Inside an artificial hand, two motor tubes hang side by side from rubber seats, just in front of a circuit board. A blow on the back of the fingers swings their free ends toward the board. This part must stop them.

Datum: the common axis of two M2 threads in the opposite edges of a metal frame. The edges are 29.6 mm apart.

- Tubes: 14 mm diameter, centred 7.6 mm to one side and 7.3 mm to the other of the middle between the edges. The second leans 5° sideways, its free end toward the first; its 7.3 mm is taken level with the datum.
- Their backs lie 17.75 and 17.25 mm behind the datum; the board's face is at 18.5 mm.
- Force: up to 200 N from each tube, toward the board.
- The tubes must slide out lengthwise for repair, and stay free in normal use.
- Dry, greasy air; 200 hands a year, one in each.

Only 0.75 mm separates the nearer tube from the board. A thin strip in tension fits there but doesn't stop the blow; a bar in bending does, and needs more room. So the part is a U-shaped hoop with a stiff back, screwed to the frame's edges, and the board moves away from it.

The legs are 0.3 mm thick and 5 mm wide. The back is a straight bar, 1.5 mm thick and 10 mm wide, and stands 0.2 mm behind the nearer tube. The corners between them have a 1 mm inside radius.

Each leg takes about 200 N. At its 2.2 mm screw hole, 0.3 × 2.8 mm of metal is left, so the stress is 200 / 0.84 = 240 MPa. The bar bends with 200 × 7.5 = 1,500 N mm, which is 1,500 / 3.75 = 400 MPa. Stainless steel 17-4 PH, aged to condition H1025, yields at 1,000 MPa and carries both with ample reserve.

A back of the same 0.3 mm strip, with corners of 7.2 mm radius round the tubes, lets the blow reach the board. Each tube bends its corner with 200 × 7.2 = 1,440 N mm, and the strip yields at about 75, so it draws tight round the tubes. The slack in each corner (0.31 mm) and half of that in the back (0.15 mm) let them sink 0.46 mm. The strip's back also pulls the tubes together until their free ends touch, about 0.5 mm at the hoop, which adds 0.25 mm. With the strip's 0.3 mm that is 1 mm, more than the whole gap. A blow on one tube alone draws in the other side's slack too, and goes deeper.
The straight bar has no such slack. It sags 0.3 mm when both tubes strike it, and less under one. The screw holes give 0.1 mm, and the bar tilts about 2° with the tubes, which brings one edge 0.2 mm nearer the board. It thus reaches 17.75 + 0.2 + 1.5 + 0.3 + 0.1 + 0.2 = 20.05 mm behind the datum.

The board's designer is therefore asked to move its face from 18.5 to 20.2 mm; at 18.5 mm the hoop doesn't go in. A board of 0.6 mm instead of 1 mm gives 0.4 mm of that. The other 1.3 mm come from the 3.8 mm between it and the keypad's board: 2.5 mm stay, and 2 mm under the screw heads there, so it needs low sockets. The clamp that carries the board needs seats 1.3 mm deeper, and the pillar between frame and board grows by 1.7 mm. The board's screws in those seats must be 2 mm long instead of 3 mm, or one ends 0.1 mm from the keypad's board.

A 10 mm plate is drilled from both edges for the screws and aged, and the hoop is wire-cut from it in one piece. A second cut, from the side, narrows the legs to 5 mm. Both ends of the hoop are open along the tubes, so they can be drawn out.

The model, in FreeCAD:

```python
"""Tube stay. A hoop with a stiff back, round the free ends of the two motor tubes, keeps a knock on the fingers from rocking them into the circuit board.

The datum axis runs along y at x = 6.2, z = 0, and the frame's edges are at y = -19.1 and 10.5. The tubes run along z; the board lies toward -x.
"""

import FreeCAD as App
import Part
from FreeCAD import Vector

FAR = 70  # past every face of the hand
STAY_Y = (-19.1, 10.5)
STAY_X = (-11.75, 6.2, 8.4)
STAY_R = 1
STAY_T = 0.3  # the legs, which only pull
STAY_W = 5
BAR_T = 1.5  # the back, which bends: a thin one would draw tight round the tubes
BAR_W = 10

(back, screw_x, end), (left, right) = STAY_X, STAY_Y
width = right - left + 2 * STAY_T

hoop = Part.makeBox(end - back + BAR_T, width, STAY_W, Vector(back - BAR_T, left - STAY_T, -STAY_W / 2))
room = Part.makeBox(FAR, right - left, STAY_W, Vector(back, left, -STAY_W / 2))
corners = [e for e in room.Edges if abs(e.CenterOfMass.x - back) < 1e-6 and abs(e.CenterOfMass.z) < 1e-6]
room = room.makeFillet(STAY_R, corners)
bar = Part.makeBox(BAR_T, width, BAR_W, Vector(back - BAR_T, left - STAY_T, -BAR_W / 2))
screw = Part.makeCylinder(2.2 / 2, 2 * FAR, Vector(screw_x, -FAR, 0), Vector(0, 1, 0))

result = hoop.cut(room).fuse(bar).removeSplitter().cut(screw)
Part.show(result)
```
